Needed 300 times a year, this cover closes the right flank of a disinfection robot's moving bumper and frames a ring light of 183.9 mm outside diameter, whose face stands 13 mm outside the wall behind it. Measured from the ring's centre, the tail cover, which moves with the bumper too, begins 332 behind, with a flat outer face from 95 to 24 below and edges that slope 9 mm outward over 7.5 mm of depth; this cover must continue that section. Screws from inside the bumper hold it by two bosses, 18 mm across and 10.5 long, bonded behind its flat face at 153 and 293 behind and 49 below, and by a third behind the disc that fills the ring light. With that disc it also hides two M3 screw heads, 1.7 high, at 3 and 133 behind and 68 above, in a fixed wall past which it slides 3 mm fore and aft; that wall ends 147 above and falls at 36° from 185 behind, and the part is wiped with peroxide and brushed by door frames.

Two neighbours set the form: a round light in front and a low tail cover behind. The front is therefore an arc of 95 mm radius about the ring's centre, which leaves a 3 mm flat rim round the light. The top runs level to about 161 behind and then falls at 36°, parallel to the wall above, until it meets the tail cover's height at 325 behind. From there it runs level to the seam.

I vacuum-form it from 3 mm ABS, which takes knocks from door frames and needs only a one-sided tool. The sloping border continues the tail's bevel at top and bottom, lets the part leave its tool easily, and deflects a frame that brushes past. The level end of the top is there for the tail's section. With the knee at 169 behind and a top that falls all the way to the seam, the border, cut upright there, rises 9 / cos 36° = 11.1 mm over 7.5 mm of depth, from a flat that ends 0.9 mm above the tail's, and so stands 11.1 + 0.9 - 9 = 3 mm above the tail's edge. With the top level at 24 below, it rises 9 mm from the same height as the tail's. The crease where the fall ends runs back across the border, by 15 x tan 18° = 4.9 mm at the foot; the knee at 161 behind keeps it 1.8 mm ahead of this cover's rear edge even there.

The 184 mm hole is routed after forming, so that the ring fits with 0.05 mm all round. The foot stands 0.5 mm off the wall and slides without rubbing. Another 0.5 mm is left at the tail cover. The hollow behind clears the rear screw head by 13 - 3 - 1.7 = 8.3 mm; the front one lies 68 mm from the ring's centre, behind the hole and its disc.

The model, in build123d:

```python
"""Right cheek.

x runs to the robot's rear, y to its right and z up from the floor.
The ring's centre is at x = 107, z = 161, and its face at y = 218.
"""

import math
from functools import cache
from build123d import *

WALL = 3
GAP = 0.5  # between neighbouring covers
BASE_REAR = 459
BASE_HALF = 205
TAIL_R = 20
FALL = 36
CHEEK_Y, CHEEK_RIM, CHEEK_BEVEL = 218, BASE_HALF + GAP, 15
RING_X = 107
RING_Z = 161
RING_D = 184
CHEEK_R, CHEEK_KNEE, CHEEK_BLEND = 95, 268, 110
TAIL_X = BASE_REAR - TAIL_R
TAIL_TOP = 137  # upper edge of the tail cover's flat face


def tan(angle):
    return math.tan(math.radians(angle))


def side(y):
    """The upright plane along the robot at y, with x and z as its axes; it faces left."""
    return Plane.XZ.offset(-y)


def outline(*corners):
    """A polygon from corners (u, v) or (u, v, radius)."""
    with BuildSketch(mode=Mode.PRIVATE) as shape:
        Polygon(*(c[:2] for c in corners), align=None)
        for c in corners:
            if c[2:] and c[2] > 0:
                fillet(shape.vertices().sort_by_distance((*c[:2], 0))[0], c[2])
    face = shape.sketch.face()
    return face if face.normal_at().Z > 0 else -face


def grown(face, by):
    return Face(face.outer_wire().offset_2d(by, Kind.INTERSECTION)) if by else face


def prism(face, plane, length, taper=0):
    """The face, laid on the plane and drawn along its normal; a taper narrows it."""
    with BuildPart(mode=Mode.PRIVATE) as p:
        with BuildSketch(plane):
            add(face)
        extrude(amount=abs(length), dir=plane.z_dir * math.copysign(1, length))
        if taper:
            walls = [f for f in p.faces() if abs(f.normal_at().dot(plane.z_dir)) < 0.5]
            draft(walls, plane, math.copysign(taper, length))
    return p.part


def room(x=(-999, 999), y=(-999, 999), z=(-999, 1999)):
    """The block between the given limits."""
    return Solid.make_box(x[1] - x[0], y[1] - y[0], z[1] - z[0], Plane((x[0], y[0], z[0])))


def drill(plane, spots, d, depth):
    """Round holes from the plane, against its normal."""
    tools = [Solid.make_cylinder(d / 2, depth, Plane(plane.from_local_coords((u, v, -depth)), z_dir=plane.z_dir)) for u, v in spots]
    return Compound(tools)


def cheek_profile(by=0):
    """A side view that is level as far as the knee, falls to the tail cover's height and is level again to the rear."""
    rear, bottom, top = BASE_REAR + 50, RING_Z - CHEEK_R, RING_Z + CHEEK_R
    fall_end = CHEEK_KNEE + (top - TAIL_TOP) / tan(FALL)
    with BuildSketch(mode=Mode.PRIVATE) as shape:
        add(outline((RING_X, bottom), (rear, bottom), (rear, TAIL_TOP), (fall_end, TAIL_TOP), (CHEEK_KNEE, top, CHEEK_BLEND), (RING_X, top)))
        with Locations((RING_X, RING_Z)):
            Circle(CHEEK_R)
    return grown(shape.face(), by)


CHEEK_SLANT = math.degrees(math.atan2(CHEEK_BEVEL, CHEEK_Y - CHEEK_RIM))


@cache
def cheek_form(w):
    past = 4
    return prism(cheek_profile(CHEEK_BEVEL + past * tan(CHEEK_SLANT) - w / math.cos(math.radians(CHEEK_SLANT))), side(past - CHEEK_RIM), CHEEK_Y - CHEEK_RIM + past - w, CHEEK_SLANT)


@cache
def make_left_cheek():
    with BuildPart() as p:
        add(cheek_form(0) - cheek_form(WALL))
        add(room(x=(-999, TAIL_X - GAP), y=(-999, -CHEEK_RIM)), mode=Mode.INTERSECT)
        add(drill(side(-CHEEK_Y), [(RING_X, RING_Z)], RING_D, WALL + 1), mode=Mode.SUBTRACT)
    return p.part


with BuildPart() as p:
    add(mirror(make_left_cheek(), Plane.XZ, mode=Mode.PRIVATE))

result = p.part
```
